Job: close the light path of a refractometer from above. The optics lie in a channel milled into an aluminium bar, which is held at 40 °C. Stray light and draughts both disturb the signal.

Use the bar's centre as datum, y along it. The bar is 46 mm wide and 180 long. The channel is 24 mm wide, from y -84 to 80, with a cross slot 34 mm long at y -52. M3 threads, 7 deep, are at x ±17.5, y ±70; the screws are 8 mm long. On the +x side a notch, 8 mm wide and 9 deep from the top, cuts through the channel's wall at y -63; the cell's inlet capillary comes in through it, potted in epoxy.

The flow cell stands at y -68. Three steel capillaries of 1.6 mm rise straight from it and must pass: relative to the cell's centre they are at (1.5, -1), (-1.5, -2) and (-1.5, 1). They are already brazed in but still straight when you close up. Afterwards a closed case, lined with foam, goes over the bar, and its grommet closes round them. Directly below, a metal cap of 23 x 11 mm covers the cell; its screw heads end 0.7 mm under the bar's top.

Nothing loads this part, so a flat sheet will do. It is 2 mm 5052 aluminium, the same metal family as the bar, so it warms with it and doesn't bow. Laser cutting gives the whole shape, tumbling breaks the edges, and black anodising soaks up stray light inside the channel.

It covers the full 46 x 180 mm of the bar, with 1 mm corners. That leaves a rim of 11 mm beside the channel and 6 mm beside the cross slot to keep light out. Only the notch breaks it, so the epoxy there must fill the notch flush with the bar's top. Four 3.4 mm holes match the threads, and the screws reach 6 mm into them.

The capillaries share one round hole of 7 mm over the cell. The farthest lies 2.5 mm from the centre and is 0.8 mm in radius, so 3.3 mm is needed and 3.5 is there. Since all three are still straight, the lid slips down over them. Steep light that enters round them falls on the cell's metal cap. But the cap's top lies 3.1 mm under the lid and its edge only 2 mm beyond the hole's, so light that slants more than about 33° from upright can pass it into the channel. The case keeps that light out, and draughts too, so measure only with the case on.

The model, in CadQuery:

```python
"""Bench lid."""

import cadquery as cq

SIDES = (-1, 1)
CLEAR = {3: 3.4, 4: 4.5, 5: 5.5}
BENCH_LENGTH = 180
BENCH_WIDTH = 46
BENCH_LID = 2
BENCH_LID_SCREWS = [(a * 17.5, b * 70) for a in SIDES for b in SIDES]
CELL_AT = -68
width = BENCH_WIDTH
height = BENCH_LENGTH
thick = BENCH_LID
corner = 1

result = (
    cq.Workplane("XY")
    .box(width, height, thick, centered=(True, True, False))
    .edges("|Z")
    .fillet(corner)
    .cut(cq.Workplane("XY").pushPoints(BENCH_LID_SCREWS).circle(CLEAR[3] / 2).extrude(thick))
    .cut(cq.Workplane("XY").center(0, CELL_AT).circle(7 / 2).extrude(thick))
)
```
